Five copper blades, 1.5 thick and 16 apart, connect a plug-in rectifier to its shelf, and this part must hold, insulate and shield them, 3,000 a year, at up to 76 °C. From the inner face of the 1.5 rear plate and the middle of its 84.5 x 16.5 opening, the blades reach 16 out (the middle one, earth, 19) and are 10 wide; inside they are 12 wide and 26.5 long, with a 4 mm hole at 7 and an M4 cable lug of 8.4 diameter at 20.5. From the output end they are minus, plus, earth and two mains lines at 264 V. The shelf's socket, 79 x 11 with a 3 mm slot 8 from the middle towards the output end, goes 20 deep over the blades with up to 150 N; screws pass the plate 47.5 to either side.

I mould the block round the blades in V0 glass-filled PBT, which still has about half its room-temperature stiffness at 76 °C. Plastic grips each blade over 13 mm and fills its 4 mm hole. A fifth of the force, 30 N, shears that plug on two faces at 30 / (2 x 12.6) = 1.2 MPa.

The flange, 104 x 20, lies inside the plate, so unplugging presses it against the sheet. Plugging in loads two screws with 75 N each; bosses make their holes 9.5 deep.

Outside, a shroud 20 long passes the live blades by 4 and the earth blade by 1. A cross wall 2.4 thick, 8 off the middle, fits the socket's slot and stops a reversed fit. The mouth is chamfered 0.7 to lead the socket in.

Inside, walls 2 thick and 14 high part the tails. They run 2.5 past the tails' ends, so the way round them is about 8 mm instead of 4 straight across. The lugs stay clear of the plastic bar, and draft is 0.6 to 1 degree, save on the flange's 2.5 edge, which is straight.

The model, in FreeCAD:

```python
"""Contact block. Moulded round the five blades. The shroud passes the rear plate; its off-centre wall keys the module to the shelf's socket."""

import math

import FreeCAD as App
import Part
from FreeCAD import Vector

BLOCK_SIZE = (104, 20)
BLOCK_T = 2.5
SHROUD = (84, 16, 20)
BLADE_W, BLADE_T, BLADE_PITCH, BLADE_BEVEL = 10, 1.5, 16, (3, 0.45)
BLADE_X = [BLADE_PITCH * i for i in range(-2, 3)]  # minus, plus, earth, line 1, line 2
BLADE_OUT, EARTH_LEAD, TAIL_W, TAIL_L = 16, 3, 12, 26.5
KEY_Y, KEY_D, POST_Y, CLINCH_D = 7, 4, 20.5, 5.4  # the tail's holes: one fills with plastic, the other takes the lug's nut
BAR_H, BOSS_H, BLOCK_SCREW_X = 10.5, 7, 47.5
BLADE_SEATS = [
    App.Placement(Vector(x, -BLADE_T / 2, 0), App.Rotation(Vector(1, 0, 0), -90)) for x in BLADE_X
]  # in the contact block


def polygon_face(points):
    return Part.Face(Part.makePolygon(points + points[:1]))


def blade_outline(reach):
    half = [(TAIL_W / 2 - 1, -TAIL_L), (TAIL_W / 2, 1 - TAIL_L), (TAIL_W / 2, -2), (BLADE_W / 2, -1), (BLADE_W / 2, reach - 2), (BLADE_W / 2 - 2, reach)]
    return half + [(-x, y) for x, y in reversed(half)]


def make_blade(reach=BLADE_OUT):
    """Flat on z = 0; the contact points along y, `reach` past the rear plate's inner face."""
    run, rise = BLADE_BEVEL
    blade = polygon_face([Vector(x, y, 0) for x, y in blade_outline(reach)]).extrude(Vector(0, 0, BLADE_T))
    key_hole = Part.makeCylinder(KEY_D / 2, BLADE_T, Vector(0, -KEY_Y, 0))
    post_hole = Part.makeCylinder(CLINCH_D / 2, BLADE_T, Vector(0, -POST_Y, 0))
    # the lead-in on both faces
    bevel = polygon_face(
        [Vector(-BLADE_W, y, z) for y, z in [(reach - run, 0), (reach, 0), (reach, rise)]]
    ).extrude(Vector(2 * BLADE_W, 0, 0))
    far_bevel = bevel.mirror(Vector(0, 0, BLADE_T / 2), Vector(0, 0, 1))
    return blade.cut(key_hole).cut(post_hole).cut(bevel).cut(far_bevel)


def make_earth_blade():
    return make_blade(BLADE_OUT + EARTH_LEAD)


def make_blades():
    blades = []
    for x, place in zip(BLADE_X, BLADE_SEATS):
        blade = make_blade() if x else make_earth_blade()
        blade.Placement = place
        blades.append(blade)
    return blades


def rounded_rect(length, width, radius, z=0):
    x, y = length / 2 - radius, width / 2 - radius
    corners = [(x, y, 0), (-x, y, 90), (-x, -y, 180), (x, -y, 270)]
    arcs = [
        Part.makeCircle(radius, Vector(cx, cy, z), Vector(0, 0, 1), angle, angle + 90)
        for cx, cy, angle in corners
    ]
    edges = []
    for arc, following in zip(arcs, arcs[1:] + arcs[:1]):
        start = arc.valueAt(arc.LastParameter)
        end = following.valueAt(following.FirstParameter)
        edges += [arc, Part.makeLine(start, end)]
    return Part.Wire(edges)


def spline_corners(wire):
    """The same outline, with the round corners on its +y side held as splines."""
    return Part.Wire(
        [
            e.toNurbs().Edges[0] if isinstance(e.Curve, Part.Circle) and e.CenterOfMass.y > 0 else e
            for e in wire.OrderedEdges
        ]
    )


def inset(run, taper):
    return abs(run) * math.tan(math.radians(taper))


def tapered_block(length, width, radius, z, rise, taper):
    """From the rounded rectangle at z to z + rise; a positive taper narrows it."""
    d = inset(rise, taper)
    start = rounded_rect(length, width, radius, z)
    end = rounded_rect(length - 2 * d, width - 2 * d, radius - d, z + rise)
    return Part.makeLoft([start, end], True, True)


def loft_down(profile, depth, taper):
    """From the profile on z = 0 down to z = -depth; a positive taper narrows it."""
    solids = []
    for face in profile.Faces:
        top = face.OuterWire
        foot = top.makeOffset2D(-inset(depth, taper), join=2).Wires[0]
        foot.translate(Vector(0, 0, -depth))
        solids.append(Part.makeLoft([spline_corners(top), foot], True))
    return solids


length, height, depth = SHROUD
screws = [(-BLOCK_SCREW_X, 0), (BLOCK_SCREW_X, 0)]

plate = Part.Face(rounded_rect(*BLOCK_SIZE, 3)).extrude(Vector(0, 0, BLOCK_T))
shroud = tapered_block(length, height, 2, 0, -depth, 0.7)
wall = Part.makePlane(2.4, height, Vector(-BLADE_PITCH / 2 - 2.4 / 2, -height / 2, 0))
mouths = Part.Face(rounded_rect(length - 4.4, height - 4.4, 1)).cut(wall)
block = plate.fuse(shroud).cut(loft_down(mouths, depth, -0.7))
rim = min(block.Faces, key=lambda face: face.CenterOfMass.z)
mouth_edges = [e for wire in rim.Wires if not wire.isSame(rim.OuterWire) for e in wire.Edges]
block = block.makeChamfer(0.7, mouth_edges)

bosses = [
    Part.makeCone(3.3, 3.3 - inset(BOSS_H, 1), BOSS_H, Vector(x, y, BLOCK_T)) for x, y in screws
]
bar = tapered_block(5 * BLADE_PITCH, BLADE_T + 2 * BLOCK_T, 1, BLOCK_T, BAR_H, 1)

ribs = []
rib_x, rib_y, d = 2 / 2, (height - 2) / 2, inset(TAIL_L, 0.7)
for i in range(4):
    rib = Part.makeWedge(
        -rib_x, 0, -rib_y, -rib_y + d, -rib_x + d,
        rib_x, TAIL_L, rib_y, rib_y - d, rib_x - d,
    )
    rib.rotate(Vector(0, 0, 0), Vector(1, 0, 0), 90)
    rib.translate(Vector((i - 1.5) * BLADE_PITCH, 0, BLOCK_T))
    ribs.append(rib)

block = block.multiFuse(bosses + [bar] + ribs).removeSplitter()

for blade in make_blades():
    block = block.cut(blade)
for x, y in screws:
    block = block.cut(Part.makeCone(1.25, 1.15, BLOCK_T + BOSS_H, Vector(x, y, 0)))

result = block.removeSplitter()
Part.show(result)
```
